An engine stand is bolted to a mower's 3 mm steel deck at front and rear. It must come off for repair, but nobody can reach behind the joints with a spanner. One design of this part is to serve both ends.

- Bolts: M8 × 16, at −65, 55, 158 and 236 mm from the machine's centre line.
- Front joint: the stand's upright wall is 5 mm thick, with its bolts 33 mm above the deck. This part stands behind it.
- Rear joint: the stand's 5 mm foot lies on the deck, which has 9 mm holes. This part lies beneath.
- Load: stand, engine and tank, about 60 kg, jolted at 3 g.
- Vibration, fuel and wet grass.
- Quantity: 600 a year.

With no access behind, the threads have to be in the part itself. A flat bar with four tapped M8 holes does this in both places: welded on edge at the front, and flat under the deck at the rear.

I cut it from 8 mm S235. That gives M8 a thread as deep as its diameter, and a 16 mm bolt through the 5 mm wall still passes right through. The bar is 337 mm long, 18 beyond each end hole, and 50 high, with the holes 33 mm above the edge that is welded to the deck in front.

If all 1,770 N of the jolt bent the upright bar at 33 mm, the stress at its foot would be 58 N m / 3,595 mm³ = 16 MPa. Thread depth therefore sets the thickness.

The laser cuts the outline, with 8 mm radii on its two free corners, and the holes for tapping. Threads are masked when the deck is coated.

CAD program (build123d, mm):

```python
"""Upstand."""

from functools import cache
from build123d import *

DECK_TOP = 222
STAND_BOLT_YS, STAND_BOLT_Z, UPSTAND_T, UPSTAND_H = (-65, 55, 158, 236), 255, 8, 50


@cache
def make_upstand():
    """One stands inside the engine stand's front wall; the other lies flat under the deck, below the stand's foot."""
    with BuildPart() as upstand:
        with BuildSketch() as outline:
            with Locations((STAND_BOLT_YS[0] - 18, 0)):
                Rectangle(STAND_BOLT_YS[-1] - STAND_BOLT_YS[0] + 36, UPSTAND_H, align=Align.MIN)
            fillet(outline.vertices().group_by(Axis.Y)[-1], 8)
            with Locations(*[(y, STAND_BOLT_Z - DECK_TOP) for y in STAND_BOLT_YS]):
                Circle(4, mode=Mode.SUBTRACT)  # M8
        extrude(amount=UPSTAND_T)
    return upstand.part


result = make_upstand()
```
